Each of a camera gimbal's three joints turns on this shaft; we need 300 a year.

Put z = 0 at the front face of the front bearing. Two bearings of 10 mm bore and 5 mm width sit at z = 0 to 5 and 8 to 13, with a loose spacer between. In front of them comes an aluminium rotor with a 10.5 mm bore, 3.4 mm thick at the shaft. Behind them a nut with a fine M10 x 0.75 thread, 5.5 mm high, draws rotor, rings and spacer together with 2 kN.

Leads run through the middle. In one joint a slip ring, 7.45 mm outside and 24 mm long, is bonded there instead. A shock bends the shaft at the front bearing with 7 N m. The rotor must run true to the bearings. Spray and condensation can reach the joint.

True running comes from cutting both seats, flange and thread in one chucking, so the shaft is turned from 303 stainless: it machines well and needs no coat that would change the bearing fit.

The slip ring sets the 7.5 mm bore. With 10 mm outside, that leaves a 1.25 mm wall. At the front bearing 7 N m gives 104 MPa and the 2 kN clamp adds 58, together 162 MPa against a yield of about 240. Under the thread's root the clamp alone makes about 97 MPa.

An 18 mm flange, 2 mm thick, backs the rotor. The 10.53 mm seat is a light press that only centres it. The seat ends 0.8 mm short of the bearing and tapers down, so it cannot touch the inner ring. The thread starts just inside the rear bearing, so the nut always closes. Both mouths of the bore have 0.3 mm chamfers to spare the leads.

CAD program (CadQuery, mm):

```python
"""Hollow shaft. Its seat centres the rotor, and ends short of the bearing. Both ends of the bore are chamfered for the harness."""

import cadquery as cq

BEARING_BORE = 10
JOINT_GAP = 0.4
ROTOR_WEB = 3
ROTOR_FLOOR = -JOINT_GAP - ROTOR_WEB
SHAFT_SEAT = 10.5
SHAFT_FLANGE = 18
SHAFT_BORE = 7.5
SHAFT_END = 18.5
SHAFT_EDGE = 0.3
SHAFT_BACK = ROTOR_FLOOR - 2
PRESS = 0.03


SHAFT_OUTSIDE = [(BEARING_BORE / 2 - 0.4, SHAFT_END), (BEARING_BORE / 2, SHAFT_END - 0.4), (BEARING_BORE / 2, -0.3), ((SHAFT_SEAT + PRESS) / 2, -0.8),
                 ((SHAFT_SEAT + PRESS) / 2, ROTOR_FLOOR), (SHAFT_FLANGE / 2, ROTOR_FLOOR), (SHAFT_FLANGE / 2, SHAFT_BACK)]

shaft = (
    cq.Workplane("XZ")
    .polyline([(SHAFT_BORE / 2, SHAFT_END), *SHAFT_OUTSIDE, (SHAFT_BORE / 2, SHAFT_BACK)])
    .close()
    .revolve(360, (0, 0, 0), (0, 1, 0))
    .edges(cq.selectors.RadiusNthSelector(0))
    .chamfer(SHAFT_EDGE)
)

result = shaft
```
